- Link of a bench robot arm: carries the elbow drive and is held by the shoulder. 1,000 a year.
- Datum: z is the elbow axis, z = 0 the drive's output face. The link runs along x at z = 90 mm.
- Drive, inserted from z = 0: 98 mm across up to its seat at z = 58; twelve M4 and a 3 mm dowel on a 90 mm circle. Behind, an 82 mm body, then up to 84 mm across to z = 172; this last part goes in from the cover's end.
- Next link turns at z = 5.5, 110 mm across. A seal ring (105 mm bore fitted, 1 mm thick, 2.2 wide) sits at z = 6.6; the next link's rubber band, 2.3 mm thick and 107 mm inside when fitted, slides on it up to z = 8.5 and stands 0.8 mm proud of the barrel.
- Cover: 110 mm, at z = 170, on a gasket squeezed to 1.35 mm; four M3 on a 95 mm circle, 6.2 mm pegs.
- Shoulder socket: 129 mm bore, 22.5 deep, face at x = 350, 140 mm outside; twelve radial M4, 11 mm in.
- Cable saddle inside at x = 361: 13 × 8 mm, one M3.
- Wires pass from drive to shoulder.
- Bending up to 300 N m; dust and splashes.

The link must be hollow for drive and wires, and stiff between two round joints. I make barrel and tube as one A356 casting, in a metal die with a sand core: no seam at the elbow, and a hollow tee that a mill can't reach.

- The tube is 109 mm with a 4 mm wall. 300 N m gives 300,000 × 54.5 / 1.82 × 10⁶ = 9 MPa, so casting and stiffness set the wall.
- An 8 mm ledge inside the barrel takes the drive's screws, its dowel and an 82 mm pilot bore.
- The tube flares over its last 36 mm to meet the larger shoulder.
- The spigot is turned to 128.96 mm and is 22 mm long, so it stops on the socket's face, not its floor. Its 7 mm wall keeps M4 tips off the wires.
- The saddle's seat is milled flat inside the spigot. A 6.5 mm hole opposite admits the key, and the socket later covers it.
- A 0.3 mm bead holds the seal ring in place.

CAD program (CadQuery, mm):

```python
"""Upper arm."""

import cadquery as cq

UPPER_ARM = 460
GAP = 0.5  # between links that turn on each other
SOCKET_PLAY = 0.04  # off the diameter of a spigot that radial screws hold, H7/g6; they are class 10.9, and clamp the socket on it at 3.4 N m (M4) or 1.4 N m (M3)
LEAD_IN = 0.5
EDGE_BREAK = 0.3
STOCK = 1.5  # on cast faces that are machined
OVERRUN = 6  # cast bodies run on past their machined ends
CORE_PRINT, CAST_FILLET = 22, 2
APPROACH = 0.2  # holes start clear of their face
PIN_SEAT = 2.98
DOWEL_AT = 180
MOUNT_L = 13
MOUNT_W = 8
MOUNT_SCREW = (3, 8)
MOUNT_SINK = 1
MOUNT_CORNER = 4.5
MOUNT_ACCESS = 6.5


class LARGE:
    nose = 6
    socket_wall = 4
    gear_d = 98
    gear_len = 48
    gear_pcd = 90
    gear_screw = (4, 40)
    gear_screws = 12
    plate_t = 6
    carrier_flange_t = 4
    ledge_t = 8
    carrier_d = 82
    unit_len = 180
    ledge_z = gear_len + plate_t + carrier_flange_t


COVER_H = 10
COVER_SCREW = (3, 10)
BOSS_D = 9
GASKET_GAP = 1.35


class COVER:
    inset = 7.5
    screw = COVER_SCREW
    seat_d = 6.5
    seat_depth = 1
    boss_len = 12
    boss_fillet = CAST_FILLET


BAND_T = 1.5
GLIDE_T = 1
GLIDE_W = 2.2
BEAD_W = 0.6
BEAD_H = 0.3
ARM_SPIGOT = 22
ARM_SPIGOT_WALL = 7
ARM_SCREW = (4, 10)  # its tip stays inside the spigot's wall, off the wires
MOUNT_SEAT_LEN = (ARM_SPIGOT + MOUNT_W) / 2 + 1


class SHOULDER:
    reach = 110
    band_r = 70
    arm_screws = 12


class ELBOW:
    drive = LARGE
    r = 55
    wall = 4
    side = 84
    neck_r = 54.5
    blend = 8
    lid = COVER
    cover_screws = 4
    cover_start = 45
    reach = UPPER_ARM - SHOULDER.reach
    flare = 36
    axis_z = drive.nose + side
    rear_z = drive.unit_len - COVER_H - GASKET_GAP


def bevel(size):
    return cq.Sketch.chamfer, size


def radius(size):
    return cq.Sketch.fillet, size


LEAD, BREAK = bevel(LEAD_IN), bevel(EDGE_BREAK)


def half_section(corners):
    """Half a section through corners (r, z) or (r, z, bevel or radius)."""
    section = cq.Sketch().polygon([corner[:2] for corner in [*corners, corners[0]]])
    for r, z, (finish, size) in (corner for corner in corners if len(corner) == 3):
        finish(section.reset().vertices(cq.selectors.NearestToPointSelector((r, z, 0))), size)
    return section.reset()


def turned(corners, plane):
    """A body turned about the plane's y axis."""
    return cq.Workplane(plane).placeSketch(half_section(corners)).revolve(360, (0, 0), (0, 1))


h = ELBOW
mate = SHOULDER
d = h.drive

FRONT = cq.Plane(origin=(0, 0, 0), xDir=(1, 0, 0), normal=(0, -1, 0))
BACK = cq.Plane(origin=(0, 0, 0), xDir=(-1, 0, 0), normal=(0, 1, 0))
# On the barrel's axis, y along the side port
SIDE = cq.Plane(origin=(0, 0, h.axis_z), xDir=(0, 0, 1), normal=(0, 1, 0))

# A tube that grows out of a joint's barrel and flares to the band of its mate.
socket_r = mate.band_r - BAND_T - d.socket_wall
mouth, end = mate.band_r - GAP, h.reach + ARM_SPIGOT
inside, bore = h.neck_r - h.wall, socket_r - ARM_SPIGOT_WALL
belly = (inside + mouth - h.wall) / 2

# A barrel and a neck, blended where they meet.
neck = turned([(0, 0), (h.neck_r, 0), (h.neck_r, h.reach - h.flare, radius(90)), (mouth, h.reach - 4, radius(12)), (mouth, h.reach + STOCK),
               (socket_r + STOCK, h.reach + 2 * STOCK), (socket_r + STOCK, end + OVERRUN), (0, end + OVERRUN)], SIDE)
skin = (
    cq.Workplane("XY", origin=(0, 0, d.nose - OVERRUN))
    .cylinder(h.rear_z - d.nose + 2 * OVERRUN, h.r, centered=(True, True, False))
    .rotate((0, 0, 0), (0, 0, 1), 180)
    .union(neck)
    .edges("%BSPLINE")
    .fillet(h.blend)
)

# The web that carries the drive: a full ring
ledge_bore, ledge_r = d.carrier_d / 2 - STOCK, h.r - h.wall + 0.1
front, back = d.ledge_z - STOCK, d.ledge_z + d.ledge_t
rib = CAST_FILLET + 0.5
ledge = turned([(ledge_bore, front), (ledge_r, front, radius(CAST_FILLET)), (ledge_r, front - rib), (h.r - 0.6, front - rib), (h.r - 0.6, back + rib),
                (ledge_r, back + rib), (ledge_r, back, radius(CAST_FILLET)), (ledge_bore, back)], BACK)

# The bosses for the lid's screws, under the rear face
boss_plane = cq.Workplane("XY", origin=(0, 0, h.rear_z - h.lid.boss_len))
bosses = (
    boss_plane.circle(h.r + BOSS_D).circle(ledge_r).extrude(h.lid.boss_len + STOCK)
    .union(
        boss_plane.polarArray(h.r - h.lid.inset + BOSS_D / 2, h.cover_start, 360, h.cover_screws)
        .slot2D(2 * BOSS_D, BOSS_D)
        .extrude(h.lid.boss_len + STOCK)
    )
    .edges("|Z")
    # where the flanks meet the ring
    .filter(lambda e: abs(e.Center().y) > 1 and abs(cq.Vector(e.Center().x, e.Center().y, 0).Length - ledge_r) < 0.1)
    .fillet(h.lid.boss_fillet)
)

# The hollow of barrel and neck, round the ledge that carries the drive and the bosses for the cover.
low, high = d.nose - CORE_PRINT, h.rear_z + CORE_PRINT
hollow = turned([(0, 0), (inside, 0), (inside, h.reach - h.flare, radius(50)), (belly, h.reach - h.flare / 2, radius(10)), (belly, h.reach - 8),
                 (bore, h.reach - 3), (bore, end + CORE_PRINT), (0, end + CORE_PRINT)], SIDE)
room = (
    turned([(0, low), (h.r - h.wall, low), (h.r - h.wall, high), (0, high)], BACK)
    .union(hollow)
    .cut(ledge)
    .cut(bosses)
)

link = skin.cut(room)

# The front face with its groove for the glide ring, and the ledge with its pilot bore, threads and dowel hole.
floor, groove = h.r - BAND_T - GLIDE_T, d.nose + BEAD_W
link = link.cut(turned([(0, d.nose), (floor + BEAD_H, d.nose, BREAK), (floor + BEAD_H, groove), (floor, groove), (floor, groove + GLIDE_W),
                        (h.r + 1, groove + GLIDE_W), (h.r + 1, -2 * OVERRUN), (0, -2 * OVERRUN)], FRONT))
spot, behind = d.gear_d / 2 + GAP, d.ledge_z + d.ledge_t + 1
link = link.cut(turned([(0, d.nose), (spot, d.nose), (spot, d.ledge_z), (d.carrier_d / 2, d.ledge_z, LEAD), (d.carrier_d / 2, behind), (0, behind)], FRONT))
ledge_face = cq.Workplane("XY", origin=(0, 0, d.ledge_z - APPROACH))
link = link.cut(
    ledge_face.polarArray(d.gear_pcd / 2, 180 / d.gear_screws, 360, d.gear_screws)
    .circle(d.gear_screw[0] / 2)
    .extrude(d.ledge_t + APPROACH)
)
link = link.cut(
    ledge_face.polarArray(d.gear_pcd / 2, DOWEL_AT, 360, 1)
    .circle(PIN_SEAT / 2)
    .extrude(d.ledge_t + APPROACH)
)

# The rear face, with the seats for the lid's spigots
rear = cq.Workplane("XY", origin=(0, 0, h.rear_z))
link = link.cut(rear.circle(h.r + 20).extrude(50))
link = (
    link.copyWorkplane(rear)
    .polarArray(h.r - h.lid.inset, h.cover_start, 360, h.cover_screws)
    .cboreHole(h.lid.screw[0], h.lid.seat_d, h.lid.seat_depth, h.lid.seat_depth + h.lid.boss_len)
)

# The arm's spigot
spigot_r = socket_r - SOCKET_PLAY / 2
link = link.cut(turned([(0, end), (spigot_r, end, LEAD), (spigot_r, h.reach), (mate.band_r + 1, h.reach), (mate.band_r + 1, end + 2 * OVERRUN),
                        (0, end + 2 * OVERRUN)], SIDE))
middle = h.reach + ARM_SPIGOT / 2
screw_hole = (
    cq.Workplane("XY", origin=(middle, 0, h.axis_z + socket_r + APPROACH))
    .circle(ARM_SCREW[0] / 2)
    .extrude(-(ARM_SPIGOT_WALL + 1 + APPROACH))
)
for k in range(mate.arm_screws):
    link = link.cut(screw_hole.rotate((0, 0, h.axis_z), (1, 0, h.axis_z), (180 + 360 * k) / mate.arm_screws))

# The flat seat for the tie mount inside the spigot
mount_z = h.axis_z - (bore + MOUNT_SINK)
link = link.cut(
    cq.Workplane("XY", origin=(end - MOUNT_SEAT_LEN, 0, mount_z))
    .box(MOUNT_SEAT_LEN, MOUNT_L + 2 * MOUNT_CORNER, 3 * MOUNT_CORNER, centered=(False, True, False))
    .edges("|X")
    .fillet(MOUNT_CORNER)
)
link = link.cut(
    cq.Workplane("XY", origin=(middle, 0, mount_z + APPROACH))
    .circle(MOUNT_SCREW[0] / 2)
    .extrude(-(ARM_SPIGOT_WALL + APPROACH))
)
# Opposite the tie mount; the mate's socket covers it.
link = link.cut(
    cq.Workplane("XY", origin=(middle, 0, h.axis_z + socket_r + APPROACH))
    .circle(MOUNT_ACCESS / 2)
    .extrude(-(ARM_SPIGOT_WALL + 1 + APPROACH))
)

result = link
```
